- Drives the moving jaw of a jaw crusher: 221 rpm, 160 kW, 24 a year.
- Positions count from mid-length; both halves are alike.
- Jaw bearings: bore 400 mm, from 245 to 445 mm, on an axis 20 mm off the shaft's own. A grease baffle fills 225 to 245 mm, and a seal ring 445 to 520 mm.
- Frame bearings: centred at 660 mm, on sleeves of 350 mm bore. The rings and sleeves on this diameter start at 520 mm.
- Locknut: Tr340x5, from 855 to 900 mm. It clamps everything out to the jaw bearing.
- Flywheels: bore 300 mm, from 905 to 1235 mm, with a key 70 mm wide. An end cap reaches 10 mm into the bore and is held by three M36 screws on a 180 mm circle.
- Peak load: 1.95 MN at each bearing.
- The jaw bearings are shrunk on, and must come off again without heat.

The load bends the shaft between the jaw bearing at 345 mm and the frame bearing at 660 mm: 1.95 MN x 0.315 m = 614 kNm. On the 400 mm seat that is 98 MPa, with every crushing stroke. The shaft must never break, so it is a heat-treated 34CrNiMo6 forging, turned on two pairs of centres and ground on its seats.

The eccentric is one piece with the shaft. Its surface comes within 180 mm of the shaft's axis, so journals of 175 mm radius lie wholly inside it and the jaw bearings slide on over them. Between those bearings the body grows to 450 mm, as a shoulder for the baffles.

The eccentric ends at 519 mm, 1 mm short of the next ring, so that the locknut clamps the rings and not the shaft. The shaft ends at 1223 mm, 2 mm short of the end cap, which can then pull the flywheel tight.

From each end a 9 mm duct leads to a groove under the jaw bearing. Oil pumped in there floats the bearing off.

CAD program (build123d, mm):

```python
"""Eccentric shaft."""

import math
from build123d import *

THROW = 20  # stroke at the outlet: 31 at the narrowest setting, 40 at the widest
BEARING_BORE = 400
BEARING_B = 200
BAFFLE_Y = 225
PITMAN_BEARING_Y = 245
SHAFT_BODY_D = 450
JOURNAL_D = 350
LABYRINTH_LONG = 75
BEARING_SPACER_Y = PITMAN_BEARING_Y + BEARING_B + LABYRINTH_LONG
ECCENTRIC_END = BEARING_SPACER_Y - 1  # short of the spacer, so that the locknut clamps the whole stack
LABYRINTH_SEAT_D = BEARING_BORE - 1
LOCKNUT_Y = 855
LOCKNUT_D = 340
OIL_GROOVE = (6, 1.5)
OIL_GROOVE_Z = 135
WHEEL_Y = 905
WHEEL_WIDE = 330
WHEEL_BORE = 300
ECCENTRIC_D = BEARING_BORE + 0.08
SHAFT_END_D = WHEEL_BORE - 0.08
KEY, KEY_SUNK = (70, 36, 280), 22  # DIN 6885
CAP_CIRCLE = 180
CAP_THREAD = 70
SHAFT_END = WHEEL_Y + WHEEL_WIDE - 12
PORT = ((24, 2), (10, 14))
DUCT_D = 9
SIDES = (-1, 1)
Y = Vector(0, 1, 0)
Z = Vector(0, 0, 1)
CUT = Mode.SUBTRACT
STANDING = (Align.CENTER, Align.CENTER, Align.MIN)
METRIC = {4: (0.7, 7, 2.8, 3.2), 6: (1, 10, 4, 5.2), 8: (1.25, 13, 5.3, 6.8), 10: (1.5, 16, 6.4, 8.4), 12: (1.75, 18, 7.5, 10.8), 16: (2, 24, 10, 14.8),
          20: (2.5, 30, 12.5, 18), 24: (3, 36, 15, 21.5), 30: (3.5, 46, 18.7, 25.6), 36: (4, 55, 22.5, 31), 42: (4.5, 65, 26, 34),
          48: (5, 75, 30, 38), 56: (5.5, 85, 35, 45), 64: (6, 95, 40, 51), 80: (6, 115, 50, 64)}


def swung(point, angle, origin=(0, 0)):
    """A point (x, z) turned from x toward z, then counted from origin."""
    c, s = math.cos(math.radians(angle)), math.sin(math.radians(angle))
    return (origin[0] + point[0] * c - point[1] * s, origin[1] + point[0] * s + point[1] * c)


def heading(a, b):
    return math.degrees(math.atan2(b[1] - a[1], b[0] - a[0]))


def facing(point, way):
    """The place of a round part whose z points that way."""
    way = Vector(way)
    return Plane(point, x_dir=Z.cross(way) if way.Y else Y, z_dir=way).location


def outline(*corners, r=0):
    """A closed sketch through corners (x, y) or (x, y, radius); r rounds those that name no radius."""
    with BuildSketch(mode=Mode.PRIVATE) as flat:
        Polygon(*[corner[:2] for corner in corners], align=None)
        for corner in corners:
            if radius := corner[2] if len(corner) > 2 else r:
                fillet(flat.vertices().sort_by_distance((*corner[:2], 0))[0], radius)
    return flat.sketch


def wrapped(*circles):
    """The sketch that a band makes round circles (x, y, radius), listed anticlockwise; radius 0 is a corner."""
    pairs = list(zip(circles, circles[1:] + circles[:1]))
    normals = [heading(a, b) - math.degrees(math.acos((a[2] - b[2]) / math.dist(a[:2], b[:2]))) for a, b in pairs]
    with BuildSketch(mode=Mode.PRIVATE) as flat:
        with BuildLine():
            for (a, b), start, end in zip(pairs, normals, normals[1:] + normals[:1]):
                Line(swung((a[2], 0), start, a), swung((b[2], 0), start, b))
                if b[2]:
                    CenterArc(b[:2], b[2], start, (end - start) % 360)
        make_face()
    return flat.sketch


def across(sketch, y0, y1, mode=Mode.ADD):
    """Extrudes a side view from y0 to y1."""
    extrude(Plane.XZ.offset(-y0) * sketch, amount=y1 - y0, dir=Y, mode=mode)


def boss(points, way, d, length, mode=Mode.ADD):
    with Locations(*[facing(point, way) for point in points]):
        Cylinder(d / 2, length, align=STANDING, mode=mode)


def drill(points, way, d, depth):
    boss(points, way, d, depth, CUT)


def tap(points, way, d, depth):
    """A blind thread, with its core drilled three pitches deeper."""
    drill(points, way, d, depth)
    drill(points, way, d - METRIC[d][0], depth + 3 * METRIC[d][0])


def grease_port(points, way, depth):
    """A spot face, a thread M10x1 and the duct behind it."""
    for d, deep in (*PORT, (DUCT_D, depth)):
        drill(points, way, d, deep)


def both_sides(half):
    """Closes half an outline (x, z) by its mirror image in z."""
    return [*half, *[(x, -z, *r) for x, z, *r in reversed(half)]]


def ring(count, circle, z, start=0):
    return [(*swung((circle / 2, 0), start + k * 360 / count), z) for k in range(count)]


def shaft_sections():
    """Half sections (radius, z) of the journals with thread and flywheel seats, and of the eccentric."""
    r, j, n, w = ECCENTRIC_D / 2, JOURNAL_D / 2, LOCKNUT_D / 2, SHAFT_END_D / 2
    journal = [(0, SHAFT_END), (w - 4, SHAFT_END), (w, SHAFT_END - 8), (w, WHEEL_Y, 3), (n, WHEEL_Y), (n, LOCKNUT_Y - 15, 2), (j - 2, LOCKNUT_Y - 15), (j, LOCKNUT_Y - 20),
               (j, ECCENTRIC_END, 2.5), (j + 3, ECCENTRIC_END)]
    (wide, deep), oil, end, step = OIL_GROOVE, PITMAN_BEARING_Y + OIL_GROOVE_Z, PITMAN_BEARING_Y + BEARING_B, LABYRINTH_SEAT_D / 2
    groove = [(r, oil + wide / 2 + deep), (r - deep, oil + wide / 2, 1.5), (r - deep, oil - wide / 2, 1.5), (r, oil - wide / 2 - deep)]
    eccentric = [(0, ECCENTRIC_END), (step - 1, ECCENTRIC_END), (step, ECCENTRIC_END - 4), (step, end), (r, end - 3), *groove, (r, BAFFLE_Y, 8), (SHAFT_BODY_D / 2, BAFFLE_Y)]
    return outline(*both_sides(journal)), outline(*both_sides(eccentric))


def shaft_oil_ducts(s):
    """Place, way, diameter and depth of the two ducts through which oil is pumped under a pitman bearing, to float it off."""
    groove = PITMAN_BEARING_Y + OIL_GROOVE_Z
    return [([(0, 0, s * SHAFT_END)], -s * Z, DUCT_D, SHAFT_END - groove + 10), ([(0, ECCENTRIC_D / 2 - THROW, s * groove)], -Y, OIL_GROOVE[0] - 1, ECCENTRIC_D / 2 - THROW)]


def key_outline():
    return wrapped(*[(0, k * (KEY[2] - KEY[0]) / 2, KEY[0] / 2) for k in SIDES])


journal, eccentric = shaft_sections()
with BuildPart() as shaft:
    revolve(Plane.XZ * journal, Axis.Z)
    revolve(Plane.XZ.offset(THROW) * eccentric, Axis((0, -THROW, 0), Z))
    for s in SIDES:
        across(Pos(0, s * (WHEEL_Y + WHEEL_WIDE / 2)) * key_outline(), WHEEL_BORE / 2 - KEY_SUNK, WHEEL_BORE, CUT)
        tap(ring(3, CAP_CIRCLE, s * SHAFT_END, 30), -s * Z, 36, CAP_THREAD)
        grease_port([(0, 0, s * SHAFT_END)], -s * Z, 20)
        for duct in shaft_oil_ducts(s):
            drill(*duct)

result = shaft.part
```
